- A free turntable rests on a thrust bearing. This part carries the horizontal pull between the turntable and its fixed seat, and stops the turntable from lifting off.
- Heights are measured from the underside of the turntable disc, up positive.
- Turntable: a 40 mm socket from −22 to +1, then an M12 thread up to +20.
- Seat: a plain bush of 40 mm bore from −63 to −33. The seat ends at −63 in a flat ring from 46 to 68 mm diameter.
- Below the seat there is a space 70 mm across and 40 mm deep, reached from underneath.
- Pull: 31 kN at peak, from any direction. Rotation is slow and endless.
- It goes in last, from below.
- Quantity: 40 a year.

The pull acts at the middle of the bush, 27 mm below the point where the socket grips. That bends the pin by 31 kN × 27 mm. With a 13.5 mm hole through a 40 mm pin, the section modulus is 6180 mm³ and the stress 135 MPa. Quenched and tempered 42CrMo4 has ample reserve. The bush sees 31 000 / (40 × 30) = 26 MPa.

The pin is turned from bar. Its shank is 39.96 mm, so it slides into both bores, and it runs to the bottom of the socket. One M12 screw passes up through the hole and clamps it there.

A 56 mm head, 8 mm thick, sits 0.5 mm below the seat. It turns free in normal use and catches on the flat ring if the turntable lifts. The 1 mm chamfer at the top finds the bush from below, where the fitter can't see it.

The model, in CadQuery:

```python
"""King pin. Takes the traction; its head keeps the turntable from lifting.

z = 0 is the underside of the head, 71.5 below the underside of the turntable disc; LOAD_HEIGHT and the names in _Z are heights above the floor.
"""

import cadquery as cq

LOAD_HEIGHT = 180
CLEAR = {3: 3.4, 4: 4.5, 5: 5.5, 6: 6.6, 8: 9, 10: 11, 12: 13.5}  # ISO 273 clearance holes
SLIP = 0.02  # taken off each side of a shaft that slides into its bore
BRIDGE_Z, BRIDGE_T = 85, 25
TABLE_T = 20
TABLE_PAD_T = 10
TABLE_Z = LOAD_HEIGHT - TABLE_PAD_T - TABLE_T
SEAT_Z = BRIDGE_Z + BRIDGE_T
SEAT_SPIGOT_L = 23
BUSH = (40, 44, 30)  # ISO 3547 wrapped bush
TABLE_SOCKET = 1
KING_HEAD_D, KING_HEAD_T, KING_PLAY = 56, 8, 0.5
KING_Z = SEAT_Z - SEAT_SPIGOT_L - KING_PLAY - KING_HEAD_T

length, d = TABLE_Z + TABLE_SOCKET - KING_Z, BUSH[0] - 2 * SLIP
pin = (
    cq.Workplane("XY")
    .circle(KING_HEAD_D / 2)
    .extrude(KING_HEAD_T)
    .faces(">Z")
    .workplane()
    .circle(d / 2)
    .extrude(length - KING_HEAD_T)
    .faces("<Z or >Z")
    .edges()
    .chamfer(1)
    .faces(">Z")
    .workplane()
    .hole(CLEAR[12])
)

result = pin
```
